A robot's wheel needs a plate on its outer face. The plate holds the hub's end cover in the rim and keeps the tyre from working its way off sideways.

- Rim: 142 across, with six M5 threads on a 132 circle.
- End cover, flush with the rim: nine M5 threads on an 82 circle, at -30°, 0° and 30° from each of three points 120° apart. The first of these points lines up with a rim thread.
- Tyre: 142 bore, with a recess 161 across in its side, level with the rim's end.
- If the tyre's bond lets go, a kerb can push it outward with 1,600 N.
- It is the wheel's visible face, and meets rain, grit and kerbs.
- 240 a year.

A flat disc does both jobs. At 160 mm it fits the tyre's recess and covers 9 mm of rubber beyond the rim's edge all round.

If the bond fails, 1,600 N presses on that ledge. A kerb loads one side, so I count on a quarter of the edge. Only the rim screws hold the disc back, so the lever is the 9.5 mm from their circle to the middle of the ledge. In a thickness of 3 mm the bending stress is about 100 MPa. 5052-H32 yields at 130 or more, and it stands the weather.

The disc is laser-cut with all its holes, tumbled to take off the sharp edges, and clear anodised. The fifteen holes are 5.5 mm for M5 screws. The rim and cover are already centred on each other, so the disc need not locate anything and the holes can have play.

The model, in build123d:

```python
"""Hub disc."""

import math
from build123d import *

CLEAR = {3: 3.4, 4: 4.5, 5: 5.5, 6: 6.6}  # ISO 273, medium


def circle(diameter, count, start=0):
    return [(diameter / 2 * math.cos(a), diameter / 2 * math.sin(a)) for a in (math.radians(start + 360 * k / count) for k in range(count))]


DISC_D = 160
DISC_T = 3
RIM_SCREWS = circle(132, 6)
DISC_SCREWS = [point for start in (-30, 0, 30) for point in circle(82, 3, start)]

with BuildPart() as disc:
    with BuildSketch():
        Circle(DISC_D / 2)
        with Locations(*RIM_SCREWS, *DISC_SCREWS):
            Circle(CLEAR[5] / 2, mode=Mode.SUBTRACT)
    extrude(amount=DISC_T)

result = disc.part
```
